A glue valve's needle sucks a little glue back after it shuts. How much depends on where its piston stops at the top, and this screw is that stop. The user sets it by hand and locks it.

Datum: the underside of the valve's cap, upward positive.

- Cap: 7 thick, threaded M5 x 0.8 right through.
- On top of it sits a sealing lock nut, M5, 8 high, 8 across flats. A spanner must reach it.
- Highest setting: piston stopped at -0.5. Lowest allowed: 1.5 further down. Beyond that the needle might no longer shut, so the screw itself must prevent it.
- The piston pushes up with 270 N.
- A second screw stands 24 away, axis to axis.

The needle's section is 28.3 mm². Solvent is used for cleaning. We need 400 a year.

The limit on the setting is the main point, and I build it into the screw as a shoulder. At the highest setting the lock nut's top is 0.5 + 7 + 8 = 15.5 mm from the tip. A 7 mm collar begins at 17 mm, so it meets the nut after exactly 1.5 mm of turning in. One turn of 0.8 mm changes the suck-back by 0.8 x 28.3 = 23 mm³.

It is turned from 303 stainless bar, which machines well and stands solvent. The M5 thread ends in a relief groove below the collar. The tip is flat, 4 mm across: 270 / 12.6 = 21 MPa on the piston.

The collar is 6.5 mm long and keeps the head above the nut, so a spanner gets in from the side. The knurled head is 17 mm across and 21 mm long. It leaves 7 mm to its neighbour for fingers.

CAD program (CadQuery, mm):

```python
"""Stroke screw, head up. z = 0 is its tip, which at the highest setting stands at -0.5 from the cap's underside."""

import cadquery as cq

STROKE_SCREW = [(2, 0), (2.5, 0.5), (2.5, 15.4), (1.95, 15.4), (1.95, 17), (3.5, 17), (3.5, 23.5), (8, 23.5), (8.5, 24), (8.5, 43.5), (7.5, 44.5)]

# A half section (radius, z), revolved about z.
screw = (
    cq.Workplane("XZ")
    .polyline([(0, 0), *STROKE_SCREW, (0, STROKE_SCREW[-1][1])])
    .close()
    .revolve(360, (0, 0), (0, 1))
)

result = screw
```
